- Holds the optical sensor that counts the places of a turning sample table.
- Datum: table axis at the floor's top face; y to the rear, z up, mm.
- A slotted disc, 104 across and 1.2 thick, turns with its middle 34.4 above the floor.
- The sensor is a fork, 15 deep from its mounting face, with a 5 mm gap that starts 5 from that face. It sits in front of the axis, its face at y -58.5 looking rearwards, with M3 screws 9.5 above and below the disc's middle.
- M3 screws come up through the floor at x ±6, y -73.5.
- The disc must not touch the fork anywhere.
- No load beyond the sensor and a tug on its lead. Dry interior.
- Quantity: 150 a year.

A fork on the floor with its face upright needs only an angle: one foot, one wall, one bend. I make it 26 mm wide from 2 mm DC01, laser-cut, folded, tumbled and zinc plated.

The wall's rear face lies at y -58.5, 6.5 mm clear of the disc's edge. The disc then enters the fork's gap and stops 1.5 mm short of its bottom. With a 1.2 mm disc in a 5 mm gap, 1.9 mm is left above and below, which covers the bend's tolerance without any adjustment.

The foot runs 23 mm forwards, away from the disc, so its screws are not under moving parts. Both pairs of holes are 4.2 mm and take pressed-in M3 nuts, so no loose nut has to be held under the table drive.

The model, in FreeCAD:

```python
"""Index bracket. Its origin lies on the table's axis at the bench, 10 mm below the floor's top face; y to the rear, z up."""

import FreeCAD as App
import Part
from FreeCAD import Vector

SKIN, FRAME = 1.2, 2  # covers and frames; every bend has one thickness inside
CLINCH = {3: (4.2, 6.3, 1.5), 4: (5.4, 7.9, 2)}  # shank, body, height
FOOT_H = 8
FLOOR = FOOT_H + FRAME
DISC_Z = 43.8
FORK_HOLES, INDEX_FORK_Y = 19, -58.5
INDEX_SCREWS = [Vector(x, INDEX_FORK_Y - 15, FLOOR) for x in (-6, 6)]
FORK_SCREWS = [Vector(0, INDEX_FORK_Y, DISC_Z + SKIN / 2 + x * FORK_HOLES / 2) for x in (-1, 1)]


def holes(places, d, way):
    """Holes through the sheet whose outer face holds these places; way points into the metal."""
    return [Part.makeCylinder(d / 2, FRAME + 2, p - way, way) for p in places]


def bend(shape, y, z, radius):
    """Round the edge along x at y, z."""
    edges = [e for e in shape.Edges
             if e.BoundBox.XLength > 1 and (e.CenterOfMass - Vector(0, y, z)).Length < 0.01]
    return shape.makeFillet(radius, edges)


section = Part.makePolygon([Vector(-13, y, z) for y, z in (
    (INDEX_FORK_Y - 23, FLOOR),
    (INDEX_FORK_Y, FLOOR),
    (INDEX_FORK_Y, DISC_Z + 17),
    (INDEX_FORK_Y - FRAME, DISC_Z + 17),
    (INDEX_FORK_Y - FRAME, FLOOR + FRAME),
    (INDEX_FORK_Y - 23, FLOOR + FRAME),
    (INDEX_FORK_Y - 23, FLOOR),
)])
part = Part.Face(section).extrude(Vector(26, 0, 0))
part = bend(part, INDEX_FORK_Y - FRAME, FLOOR + FRAME, FRAME)
part = bend(part, INDEX_FORK_Y, FLOOR, 2 * FRAME)

part = part.cut(holes(INDEX_SCREWS, CLINCH[3][0], Vector(0, 0, 1))
                + holes(FORK_SCREWS, CLINCH[3][0], Vector(0, -1, 0)))

result = part
Part.show(result)
```
